Each drive wheel of a delivery robot has its motor inside, and a rim joins the tread, the motor's magnets and two end covers into one turning body. Measured from the wheel's middle plane, the covers seat at 22 mm to either side with spigots 155.94 mm in diameter and 6 mm deep, each held by six M4 screws on a 166 mm circle; the magnet ring between the spigots is 155.9 mm in diameter and 31.8 mm long, and the tread band outside has a 176 mm bore and is 50 mm wide. The rim passes 20 N m of peak motor torque to the tread and 12 N m of brake torque from one cover, carries about 170 N plus shocks from sills, and must run true; the yearly need is 400.

Everything here is round and concentric, so the rim is turned from 6061-T6 tube in two chuckings, which wastes far less metal than solid bar. The bore is 156 mm, a close fit for both spigots and the magnet ring. The outside is 175.9 mm, which leaves 0.05 mm all round for adhesive under the tread.

That bond has plenty of area: 20 N m at 88 mm radius is 227 N, over some 24,000 mm².

The wall comes out at 10 mm, and the screw circle runs along its middle with about 3 mm of metal on each side of an M4 thread. The holes are blind, with 10 mm of thread in a 13 mm core hole, so 18 mm stays solid between the two ends. Brake torque loads each of the six screws with only 24 N. Chamfers at the bore lead in the spigots and their seals.

The part in CadQuery (millimetres):

```python
"""Wheel rim."""

import cadquery as cq

RIM_D = 176
RIM_BORE = 156
RIM_W = 44
COVER_PCD = 166


def turned(profile):
    """A round part about z, from its half section (radius, z)."""
    return cq.Workplane("XZ").polyline(profile).close().revolve(360, (0, 0, 0), (0, 1, 0))


HALF_RIM = RIM_W / 2
RIM_THREAD, RIM_GLUED = 10, RIM_D - 0.1
RIM_PROFILE = [(RIM_BORE / 2, HALF_RIM - 1), (RIM_BORE / 2 + 0.6, HALF_RIM), (RIM_GLUED / 2 - 0.5, HALF_RIM), (RIM_GLUED / 2, HALF_RIM - 0.5)]  # one end


def make_wheel_rim():
    rim = turned(RIM_PROFILE + [(r, -z) for r, z in reversed(RIM_PROFILE)])
    for side in (1, -1):
        screws = cq.Workplane("XY", origin=(0, 0, side * HALF_RIM)).polarArray(COVER_PCD / 2, 0, 360, 6)
        for diameter, depth in ((4, RIM_THREAD), (3.3, RIM_THREAD + 3)):  # M4
            rim = rim.cut(screws.circle(diameter / 2).extrude(-side * depth, combine=False))
            screws = cq.Workplane("XY", origin=(0, 0, side * HALF_RIM)).polarArray(COVER_PCD / 2, 0, 360, 6)
    return rim


result = make_wheel_rim()
```
